A motor's rotor drives three planet gears through this 12-tooth sun, which also steadies the rotor's free end in a small bearing. The datum is the end of the rotor's aluminium nose, 6.6 mm across, with a 4 mm bore 6.3 mm deep: the planets (18 teeth, module 0.4, 20°, unshifted) run from 0.6 to 8.6 mm on a radius of 6.147, and a bearing of 3 × 7 × 3 mm starts at 8.9 mm. The peak is 1.25 N m at up to 1,500 rpm, and a spring holds the rotor with 10 N against that bearing's inner ring, 4.3 mm across, in which the sun must slip by hand at assembly. Grease is present; ten a year.

Twelve standard teeth would be undercut at the root, so the profile is shifted by 0.4 module. That gives a 5.92 mm tip circle and a 4.12 mm root circle. At the motor's full 1.25 N m, which includes the losses, each mesh carries 1.25/3/0.00246, about 170 N, on teeth this small, so I choose 16MnCr5, hobbed and case-hardened.

Gear and shaft are one piece, since a bore would leave almost nothing under the teeth. In the 4 mm shank the torque gives 16 × 1,250/(π × 64) = 99 MPa.

The shank is 6 mm long. Its plain 4.01 mm end centres the sun, and a 4.07 mm knurl 3 mm long bites into the aluminium and carries the torque. The teeth are 8.6 mm long, so they reach the planets' far end.

Above them a 4 mm collar, 0.3 mm high, bears on the bearing's inner ring only. The 2.99 mm tip slips into that ring. Plain shank and tip are ground in one holding after hardening, so they run true to each other. They lie on either side of the teeth, so with flat ends they would need two holdings; each end therefore has a 60° centre. It is 1.5 mm across, which fits within the tip's 2.39 mm end face, and 1.7 mm deep with its 0.8 mm pilot hole, so the grinder's point, which reaches 1.3 mm, doesn't touch the bottom.

CAD program (build123d, mm):

```python
"""Sun gear. A pinion on its own shaft; its origin is on the face that seats on the rotor's nose"""

from math import acos, cos, degrees, pi, radians, sin, tan
from build123d import *

PILOT_BEARING = (3, 7, 3)  # 683
LEAD_IN = 0.3
MODULE, PRESSURE_ANGLE, SHIFT = 0.4, 20, 0.4  # the sun is shifted, the planets are not
SUN_THINNING = 0.03
SUN_TEETH = 12
ALPHA = radians(PRESSURE_ANGLE)
SUN_D = MODULE * (SUN_TEETH + 2 + 2 * SHIFT)
SUN_SEAT_D = 4
SUN_SHANK_D, SUN_SHANK_L, SUN_W = SUN_SEAT_D + 0.01, 6, 8.6
SUN_KNURL_D, SUN_KNURL_L = SUN_SEAT_D + 0.07, 3  # straight knurl, drawn plain
SUN_COLLAR_D, SUN_COLLAR_L, SUN_TIP_D, SUN_TIP_L = 4, 0.3, PILOT_BEARING[0] - 0.01, 2.9  # the tip slips into the 683
CENTRE_D, CENTRE_PILOT_D, CENTRE_DEPTH = 1.5, 0.8, 1.7  # 60 degree centres, between which shank and tip are ground


def polar(r, angle, z=0):
    return Vector(r * cos(radians(angle)), r * sin(radians(angle)), z)


def rims(builder, *places):
    """The round edges about the piece's axis at each (diameter, height)."""
    circles = builder.edges().filter_by(GeomType.CIRCLE)
    return [e for e in circles for d, z in places
            if abs(2 * e.radius - d) < 1e-3 and (e.arc_center - Vector(0, 0, z)).length < 1e-3]


def half_section(*points):
    """A turned piece's half section, from (diameter, height) corners."""
    with BuildSketch(Plane.XZ) as section:
        Polygon(*[(d / 2, z) for d, z in points], align=None)
    return section.sketch


def flank(teeth, shift, thinning, r0, r1):
    """(radius, half the tooth's angle) along an involute flank, which runs radially inside the base circle."""
    pitch_r = MODULE * teeth / 2
    base_r = pitch_r * cos(ALPHA)
    at_base = (pi / 2 + 2 * shift * tan(ALPHA)) / teeth - thinning / (2 * pitch_r) + tan(ALPHA) - ALPHA
    radii = [r0 + (r1 - r0) * k / 6 for k in range(7)]
    rolls = [acos(min(base_r / r, 1)) for r in radii]
    return [(r, degrees(at_base - tan(a) + a)) for r, a in zip(radii, rolls)]


def tooth_gaps(teeth, shift, thinning):
    """The gaps that the hob cuts, with rounded roots; a tooth points along +X."""
    root_r = MODULE * (teeth / 2 - 1.25 + shift)
    side = [polar(r, 180 / teeth - half) for r, half in flank(teeth, shift, thinning, root_r + 0.08, root_r + 2.35 * MODULE)]
    other = [Vector(p.X, -p.Y) for p in side]
    with BuildSketch() as gap:
        with BuildLine():
            Spline(*side)
            ThreePointArc(side[-1], (side[-1].length, 0), other[-1])
            Spline(*other)
            ThreePointArc(other[0], (root_r, 0), side[0])
        make_face()
    with BuildSketch() as gaps:
        with PolarLocations(0, teeth, start_angle=180 / teeth):
            add(gap.sketch)
    return gaps.sketch


collar = SUN_W + SUN_COLLAR_L
tip = collar + SUN_TIP_L
with BuildPart() as sun:
    revolve(half_section(
        (0, -SUN_SHANK_L), (SUN_SHANK_D, -SUN_SHANK_L), (SUN_SHANK_D, -SUN_KNURL_L), (SUN_KNURL_D, -SUN_KNURL_L), (SUN_KNURL_D, 0),
        (SUN_D, 0), (SUN_D, SUN_W), (SUN_COLLAR_D, SUN_W), (SUN_COLLAR_D, collar), (SUN_TIP_D, collar), (SUN_TIP_D, tip), (0, tip)), Axis.Z)
    chamfer(rims(sun, (SUN_SHANK_D, -SUN_SHANK_L), (SUN_D, SUN_W), (SUN_TIP_D, tip)), LEAD_IN)
    extrude(tooth_gaps(SUN_TEETH, SHIFT, SUN_THINNING), amount=SUN_W, dir=(0, 0, 1), mode=Mode.SUBTRACT)
    # A centre in each end
    with Locations(Pos(0, 0, tip), Pos(0, 0, -SUN_SHANK_L) * Rot(180, 0, 0)):
        CounterSinkHole(CENTRE_PILOT_D / 2, CENTRE_D / 2, depth=CENTRE_DEPTH, counter_sink_angle=60)

result = sun.part
```
